This tube is the foot and lowest chimney of a diffusion pump's removable jet stack, which an aluminium tie rod clamps together; 200 a year. Heights are from the boiler floor, on which it stands round a 76.4 mm collar, with a 4 mm pin 8 mm high, 40.5 mm from the axis, to set its direction; a nozzle ring with a 76.4 mm spigot sits on top at 334 mm, an ejector with a 15.8 mm shank points out at 234 mm directly above the pin, and a splash baffle is fixed inside at 55 mm. Oil about 25 mm deep must flow in through the collar's two gaps, at right angles to the pin, while vapour at about 250 °C enters from a surrounding bell that closes on the tube at 65 mm.

Everything here is a hole or notch in a plain tube, so I saw 80 x 1.5 mm stock square at 334 mm, then drill and mill it. The 77 mm bore fits collar and spigot with 0.3 mm play all round. In 6061 it grows with the aluminium tie rod and keeps the clamping.

- **Notch:** 4.5 mm wide for the 4 mm pin, which aims the ejector within about 0.8° either way, the play at the collar included. Its mouth flares to 10.5 mm, so the pin is found blind from above. At 11 mm high it clears the pin by 3 mm, and the tube's edge rests on the floor.
- **Ejector hole:** 16 mm, in line with the notch.
- **Oil holes:** two of 5 mm, 8 mm up. They face the collar's gaps and stay below the oil, so no vapour escapes through them.
- **Vapour windows:** eight of 14 mm, centred at 43 mm. They span 36 to 50 mm, above the pool and below the baffle, and pass 8 x 154 = 1,232 mm².

The model, in FreeCAD:

```python
"""Outer tube."""

import FreeCAD as App
import Part
from FreeCAD import Vector

BARREL_END = 630
WALL = 1.5
ARM_Z = 396
LOWER = (80, 334)
OIL_HOLE = 5
OIL_HOLE_Z = 8
WINDOW_D, WINDOW_Z, WINDOWS = 14, 43, 8  # from the bell into the outer tube
KEY_W = 4.5
KEY_H = 11
KEY_FLARE = 3
EJECTOR_D = 16
EJECTOR_Z = BARREL_END - ARM_Z

X, Y, Z = Vector(1, 0, 0), Vector(0, 1, 0), Vector(0, 0, 1)

radius, length = LOWER[0] / 2, LOWER[1]
tube = Part.makeCylinder(radius, length).cut(Part.makeCylinder(radius - WALL, length))

# flared notch over the floor's pin
half = KEY_W / 2
mouth = half + KEY_FLARE
left = Vector(0, -half, KEY_H - half)
right = Vector(0, half, KEY_H - half)
sides = Part.makePolygon([
    right,
    Vector(0, half, KEY_FLARE),
    Vector(0, mouth, 0),
    Vector(0, -mouth, 0),
    Vector(0, -half, KEY_FLARE),
    left,
])
arch = Part.Arc(left, Vector(0, 0, KEY_H), right).toShape()
notch = Part.Face(Part.Wire(sides.Edges + [arch])).extrude(X * LOWER[0])

ejector = Part.makeCylinder(EJECTOR_D / 2, LOWER[0], Vector(0, 0, EJECTOR_Z), X)
oil_hole = Part.makeCylinder(OIL_HOLE / 2, 2 * LOWER[0], Vector(0, -LOWER[0], OIL_HOLE_Z), Y)

window = Part.makeCylinder(WINDOW_D / 2, 3 * WALL, Vector(radius - 2 * WALL, 0, WINDOW_Z), X)
windows = [window.rotated(Vector(0, 0, 0), Z, i * 360 / WINDOWS) for i in range(WINDOWS)]

result = tube.cut([notch, ejector, oil_hole] + windows).removeSplitter()
Part.show(result)
```
